When a drone's wing slides onto the fuselage, a plug and socket meet at the root, and this piece holds either of them from behind a 3 mm plywood rib. The rib's opening is 45 x 11 mm; through it passes a connector with a 30 x 10 mm body and a 44 x 8 x 1.2 mm flange, fixed from outside by two 2.2 x 6.5 mm tapping screws 37.5 mm apart. From the opening's centre, a wing-tube sleeve begins 27 mm away at one end and another 38 mm away at the other; mating may push with 50 N, and 400 are needed a year.

Screws need something to bite into right behind the flange, and 3 mm plywood with an opening there offers nothing. A small sintered nylon plate, bonded to the rib's back, gives the flange a flat seat and the screws good thread.

It is 49 x 18 mm. That laps the opening by 2 mm at the ends, where the nearer sleeve leaves little room, and by 3.5 mm along the sides. The lap is about 390 mm², so a 50 N push loads the glue to only 0.13 MPa.

The thickness is 4.8 mm: with 1.2 mm taken by the flange, the screw's remaining 5.3 mm uses the full depth. Pilot holes are 1.8 mm, with over 2 mm of nylon between them and the body's opening. That opening is 31 x 11 mm, so the connector can shift a little before its screws are tightened.

CAD program (build123d, mm):

```python
"""Plug holder."""

from collections import namedtuple
from build123d import *

SIDES = (1, -1)  # right, left
PLY = 3  # plywood frames, ribs and webs
Plug = namedtuple("Plug", "long wide deep nose")
POWER_PLUG = Plug(30, 10, 13, 7)
PLUG_FLANGE = (44, 8, 1.2)
PLUG_SCREWS = 37.5
PLUG_HOLDER_T = 4.8


def outline(points, radius=0):
    """A flat face with rounded corners."""
    turning = sum(a[0] * b[1] - a[1] * b[0] for a, b in zip(points, points[1:] + points[:1]))
    face = Face(Wire.make_polygon(points if turning > 0 else points[::-1]))
    return face.fillet_2d(radius, face.vertices()) if radius else face


def window(x0, x1, y0, y1, radius=0):
    return outline([(x0, y0), (x1, y0), (x1, y1), (x0, y1)], radius)


def opening(x, y, wide, high, radius=0):
    return window(x - wide / 2, x + wide / 2, y - high / 2, y + high / 2, radius)


def disc(x, y, d):
    return Pos(x, y) * Face(Wire.make_circle(d / 2))


def plate(face, cuts=(), thick=PLY, tabs=()):
    """A flat piece, half above and half below z = 0."""
    with BuildPart() as piece:
        with BuildSketch():
            add([face, *tabs])
            if cuts:
                add(list(cuts), mode=Mode.SUBTRACT)
        extrude(amount=thick / 2, both=True)
    return piece.part


holes = [disc(way * PLUG_SCREWS / 2, 0, 1.8) for way in SIDES]

result = plate(opening(0, 0, PLUG_FLANGE[0] + 5, POWER_PLUG.wide + 8, 3), [opening(0, 0, POWER_PLUG.long + 1, POWER_PLUG.wide + 1, 1.5)] + holes, PLUG_HOLDER_T)
```
